A robot's drum has a front and a rear shell, which meet at both sides. This piece holds the foot of the rear shell. Take the drum's axis as the origin, x to the side and y to the rear.

- Rear shell: ABS, inner radius 227 mm, from seam to seam (y > 0).
- Drum deck beneath: two M4 threads at radius 176 mm, 24 degrees either side of the rear. Only these can be reached with a driver, through the door opening.
- At the seams no screw can be reached. The front shell has a slot there at x = ±210, 8.4 mm wide, open to the rear and ending at y = -13.
- The rear shell is pushed on forwards.
- Two switches, 28 mm across, stand on the deck at x = ±42, y = 168.
- Load: 50 N sideways at a seam.
- 200 a year.

Two screws near the rear would leave the shell's side edges loose, so the front shell must hold them. The flange is a half ring of 6 mm ABS, bonded inside the shell, with a tongue at each end. All of it lies flat, so one laser cut makes it and sets tongues and screw holes in true position.

The tongues are 8 mm wide, with 0.2 mm of play each side. They reach 12 mm past the seam and stop 1 mm short of the slot's end. Their last 4 mm taper, so they find the slots as the shell is pushed on. A side load of 50 N about 7 mm from the root bends a tongue at 350 / 64 = 5.5 MPa. Each grows from a 28 mm wide root.

The ring runs from 215 to 226.9 mm radius. Two 22 mm lobes reach in to the threads, with 4.5 mm holes, and pass clear of the switches.

The part in build123d (millimetres):

```python
"""Rear sill flange."""

import math
from build123d import *

RIM_R = 230  # base, sill, shoulder and cap
WALL = 3
BOND = 0.1  # glue line
INSIDE_R = RIM_R - WALL - BOND
LUG_T = 6
LUG_W = 22
LONG_LUG_R = 176
SILL_FLANGE_R = 215
FORK_X, FORK_W, TONGUE_W, TONGUE_L = 210, 28, 8, 12  # the rear shell's edges plug into the front shell's
CLEAR = {3: 3.4, 4: 4.5, 5: 5.5, 6: 6.6, 8: 9}


def polar(r, azimuth):
    return (r * math.cos(math.radians(azimuth)), r * math.sin(math.radians(azimuth)))


def both(*points):
    """Each point on the left, then on the right."""
    return [(s * x, y) for x, y in points for s in (1, -1)]


SILL_LUGS = (-9, -171, 66, 114)  # two in each shell, the rear ones in the door's opening
FAR = 1200


def holes(points, d):
    """Through holes along z, in the part that is being built."""
    with Locations(*points):
        Cylinder(d / 2, 2 * FAR, mode=Mode.SUBTRACT)


def profile(points, plane=Plane.XZ):
    """A closed outline; a third number rounds that corner."""
    with BuildSketch(plane) as sketch:
        Polygon(*(p[:2] for p in points), align=None)
        for p in points:
            if len(p) > 2:
                fillet(sketch.vertices().sort_by_distance((*p[:2], 0))[0], p[2])
    return sketch.sketch


def sector(r0, r1, az0, az1, z=0):
    with BuildSketch(Plane.XY.offset(z)) as sketch:
        with BuildLine():
            for r in (r0, r1):
                ThreePointArc(polar(r, az0), polar(r, (az0 + az1) / 2), polar(r, az1))
            for az in (az0, az1):
                Line(polar(r0, az), polar(r1, az))
        make_face()
    return sketch.sketch


def flange(inner_r, az0, az1, screw_r, azimuths, hole_d=CLEAR[4]):
    """Bonded along a cover from edge to edge, which sets its azimuth; lobes reach in to its screws"""
    with BuildPart() as part:
        with BuildSketch():
            add(sector(inner_r, INSIDE_R, az0, az1))
            for az in azimuths if screw_r < inner_r else ():
                with Locations(Rot(0, 0, az) * Pos((screw_r + inner_r) / 2, 0)):
                    SlotCenterToCenter(inner_r - screw_r, LUG_W)
        extrude(amount=LUG_T)
        holes([polar(screw_r, az) for az in azimuths], hole_d)
    return part.part


a, b = TONGUE_W / 2, FORK_W / 2
half = [(b, 20), (b, 2), (a, 2), (a, 4 - TONGUE_L), (a - 2, -TONGUE_L)]
tongue = profile(half + [(-x, y) for x, y in reversed(half)], Plane.XY)
with BuildPart() as part:
    add(flange(SILL_FLANGE_R, 0.6, 179.4, LONG_LUG_R, SILL_LUGS[2:]))
    for x, _ in both((FORK_X, 0)):
        extrude(Pos(x, 0) * tongue, LUG_T, dir=(0, 0, 1))

result = part.part
```
